- The inner half of a telescopic drive shaft: it passes torque while it slides in a larger tube.
- Datum: the end held in its yoke, x = 0.
- Yoke socket, x = 0 to 65: three flanks 15.25 mm from the axis, corner radii 8.05, 8.05 and 9.75 mm. An 8 mm pin crosses at x = 39, through the flank beside the blunt corner and the corner opposite.
- Outer tube's bore: flanks 15.5 mm from the axis, corner radii 8.3, 8.3 and 10 mm, with a weld bead inside the flank opposite the blunt corner.
- Closed, the outer tube reaches from x = 65 to 512, and a pin across it leaves room for this tube to x = 469. Over 230 mm of travel a third must stay engaged.
- 460 N m steady, 725 N m peak; greased.
- 50,000 a year; tube can be rolled and welded, not drawn.

Rolling strip and welding the seam suits S355 and gives one section with an even wall. The flanks lie 15.2 mm from the axis: 0.05 mm a side in the socket, 0.3 mm in the outer tube. The single blunt corner lets the halves go together one way only.

The seam runs down the flank opposite that corner, where it would meet the outer tube's bead. So this flank slopes in by 12° to a flat 10 mm wide, sunk 1.4 mm. That leaves 1.7 mm for both beads, and the other two flanks and the corners still guide.

With a 4 mm wall the shear stress is T / (2At) = 460,000 / (2 × 791 × 4) = 73 MPa, and 115 MPa at the peak. The length of 447 mm leaves about 150 mm engaged when fully out. The pin hole lies inside the socket. A black phosphate coat holds grease on the sliding faces.

The model, in CadQuery:

```python
"""Inner tube."""

import math
import cadquery as cq

LENGTH = 636  # of the whole shaft, between the rims of its two plastic guard cones, both taken at full length
INSET = 16  # from such a rim in to the middle of the universal joint; YOKE_L, TUBE_FROM and ROLL_PIN_AT start there
CLOSING = 2
YOKE_L = 110
INNER_FLAT = 15.2
INNER_WALL = 4
CORNERS = (5.5, 7.2)  # a corner's radius is so much less than the flank's distance; the blunt one sets the phase
DISH, DISH_W, DISH_R = 12, 10, 6  # the inner tube's wide flank slopes in to a sunken flat, which leaves room for both tubes' weld beads
TUBE_FROM = 45
TUBE_L = LENGTH - 2 * INSET - YOKE_L - TUBE_FROM - CLOSING
ROLL_PIN_AT, ROLL_PIN_D, ROLL_PIN_L = 84, 8, 60
ROLL_PIN_TURN = -30  # through a narrow flank and the corner opposite, clear of the seam


def tan(degrees):
    return math.tan(math.radians(degrees))


def profile(flat, dish):
    """The three-cornered section with its flanks so far from the axis: the blunt corner on +x, the wide flank on -x."""
    blunt, sharp = CORNERS
    reach = (flat - sharp) / math.cos(math.radians(60 + dish / 2))
    angle = math.radians(120 + dish / 2)
    x = -sharp + reach * math.cos(angle)
    y = sharp * tan(60) + reach * math.sin(angle)
    corners = [(x, -y), (2 * flat, 0), (x, y)]
    sunk = [(x + (y - DISH_W / 2) * tan(dish), side * DISH_W / 2) for side in (1, -1)]
    return (
        cq.Sketch()
        .polygon([*corners, *sunk, corners[0]])
        .vertices(cq.selectors.BoxSelector((-2 * flat, -DISH_W, -1), (0, DISH_W, 1)))
        .fillet(DISH_R)
        .reset()
        .vertices(">X")
        .fillet(flat - blunt)
        .reset()
        .vertices("<X")
        .fillet(flat - sharp)
        .reset()
    )


flat = INNER_FLAT
wall = INNER_WALL
dish = DISH

tube = (
    cq.Workplane("YZ")
    .placeSketch(profile(flat, dish))
    .extrude(TUBE_L)
    .faces("<X")
    .wires()
    .toPending()
    .offset2D(-wall)
    .cutThruAll()
)
roll_pin = (
    cq.Workplane("XY")
    .cylinder(ROLL_PIN_L + 20, ROLL_PIN_D / 2)
    .rotate((0, 0, 0), (1, 0, 0), ROLL_PIN_TURN)
    .translate((ROLL_PIN_AT - TUBE_FROM, 0, 0))
)

result = tube.cut(roll_pin)
```
